- This screw throttles the air that leaves a cylinder's end cushion; a fitter sets it with a small screwdriver.
- It sits in a stepped hole; depths count from the cap's surface. Guide with a 4.1 mm bore from 2 to 5; bore 6 mm to 11; thread M5 x 0.5 to 18.5; air chamber 4.5 mm to 22.5; then its 140° drill point, down to the edge of a 3.2 mm seat at 22.74.
- Air enters the chamber from the side and leaves through the seat.
- O-ring 4 x 1 seals in the 6 mm bore.
- The guide's underside must stop it when fully open, and it may never stand above the surface.
- 10 bar, damp air, -20 to 80 °C.
- Needed: 1,000 a year.

Fine control from a short screw needs a slow taper and a fine thread. The tip grows from 2.4 to 3.8 mm over 3 mm, so it shuts on the edge of the 3.2 mm seat. From there it has 1.95 mm of lift, or 3.9 turns, before its head meets the guide.

It is turned tip first from 303 stainless bar, which cuts freely and resists damp air.

The 5.9 mm head carries the O-ring in a 4.4 mm groove. That squeezes the 1 mm cord by a fifth, which seals it and gives enough drag to hold the setting. Above the head, a 3.8 mm stem passes through the guide and ends in a 0.8 mm slot. At 22 mm long, the needle still lies 0.5 mm below the surface when fully open. The head stays clear of the thread below it, so the cone always seats first.

CAD program (CadQuery, mm):

```python
"""Cushion needle. Heights count up from its tip, not down from the cap's surface."""

import cadquery as cq

M5_FINE = (5, 0.5, 4.5)
NEEDLE_BORE = 6
NEEDLE_TIP_D, NEEDLE_SHANK_D, NEEDLE_NECK_D, NEEDLE_HEAD_D, NEEDLE_STEM_D = 2.4, 3.8, 4.2, NEEDLE_BORE - 0.1, 3.8
NEEDLE_CONE, NEEDLE_THREAD_FROM, NEEDLE_NECK_FROM, NEEDLE_HEAD_FROM, NEEDLE_STEM_FROM, NEEDLE_LENGTH = 3, 6.5, 12.5, 14.1, 17.5, 22
NEEDLE_GROOVE_D = 4.4
NEEDLE_GROOVE_WIDTH = 1.3
NEEDLE_RING_AT = (NEEDLE_HEAD_FROM + NEEDLE_STEM_FROM) / 2
NEEDLE_SLOT, NEEDLE_SLOT_DEPTH, NEEDLE_EDGE = 0.8, 1.2, 0.2


def revolved(points):
    """A round piece from the (radius, height) corners of its half section, revolved about Z."""
    return cq.Workplane("XZ").polyline(points).close().revolve(360, (0, 0), (0, 1))


def groove(d, outer_d, start, width):
    """A ring groove between two diameters."""
    return revolved([(d / 2, start), (outer_d / 2, start), (outer_d / 2, start + width), (d / 2, start + width)])


def needle_outline():
    """From the tip to the slotted end."""
    shank, thread, head, stem = NEEDLE_SHANK_D / 2, M5_FINE[0] / 2, NEEDLE_HEAD_D / 2, NEEDLE_STEM_D / 2
    return [(NEEDLE_TIP_D / 2, 0), (shank, NEEDLE_CONE), (shank, NEEDLE_THREAD_FROM), (thread, NEEDLE_THREAD_FROM + thread - shank), (thread, NEEDLE_HEAD_FROM),
            (head - NEEDLE_EDGE, NEEDLE_HEAD_FROM), (head, NEEDLE_HEAD_FROM + NEEDLE_EDGE), (head, NEEDLE_STEM_FROM),
            (stem, NEEDLE_STEM_FROM), (stem, NEEDLE_LENGTH - NEEDLE_EDGE), (stem - NEEDLE_EDGE, NEEDLE_LENGTH)]


def needle_grooves():
    """Diameter, start and width: the thread's relief and the O-ring's groove."""
    return [(NEEDLE_NECK_D, NEEDLE_NECK_FROM, NEEDLE_HEAD_FROM - NEEDLE_NECK_FROM), (NEEDLE_GROOVE_D, NEEDLE_RING_AT - NEEDLE_GROOVE_WIDTH / 2, NEEDLE_GROOVE_WIDTH)]


needle = revolved([(0, 0), *needle_outline(), (0, NEEDLE_LENGTH)])
for d, start, width in needle_grooves():
    needle = needle.cut(groove(d, NEEDLE_BORE, start, width))
slot = cq.Workplane("XY").workplane(offset=NEEDLE_LENGTH).rect(NEEDLE_BORE, NEEDLE_SLOT).extrude(-NEEDLE_SLOT_DEPTH)
needle = needle.cut(slot)

result = needle
```
